A 250 g battery is strapped on a drone's flat deck and must not slide or chafe in hard turns, where it presses down with up to 20 N. The piece that lies between them sticks to a deck 33 mm wide, between strap slots whose near edges are 34.2 mm apart; screw heads up to 2.0 mm high stand on the deck close by, and they mustn't touch the pack. It sees dust, grass and dry weather, and 400 are wanted a year.

Grip and standoff height are the two needs. Rubber gives the grip, and a 3 mm sheet holds the pack 1 mm clear of the 2.0 mm screw heads. Under 20 N the pad sees 20 / 850 = 0.024 MPa, so it hardly sinks and the gap stays.

At 31.5 × 27 mm it fills the room between the slots with 2.7 mm left over, so the strap runs freely, and it stays 3 mm inside each edge of the deck. The 2 mm corners give a peeling edge less to start from.

It is cut from sheet, with a pattern of grooves 0.3 mm wide and deep engraved in the same set-up. That needs no die, which 400 simple pads would be slow to repay.

The part in build123d (millimetres):

```python
"""Large pad."""

from build123d import *

PAD_T, PAD_GROOVE = 3.0, 0.3
LARGE_PAD = (31.5, 27.0, 2.0)
LARGE_PAD_PATTERN = [[(0, -13), (0, 13)], *[[(0, -13), (x, -8.7), (-x, 0), (x, 8.7), (0, 13)] for x in (-14.5, 14.5)]]
shape = RectangleRounded(*LARGE_PAD)
pattern = LARGE_PAD_PATTERN

with BuildPart() as pad:
    extrude(shape, PAD_T)
    with BuildSketch(Plane.XY.offset(PAD_T)):
        for line in pattern:
            for start, end in zip(line, line[1:]):
                SlotArc(Edge.make_line(start, end), PAD_GROOVE)
    extrude(amount=-PAD_GROOVE, mode=Mode.SUBTRACT)

result = pad.part
```
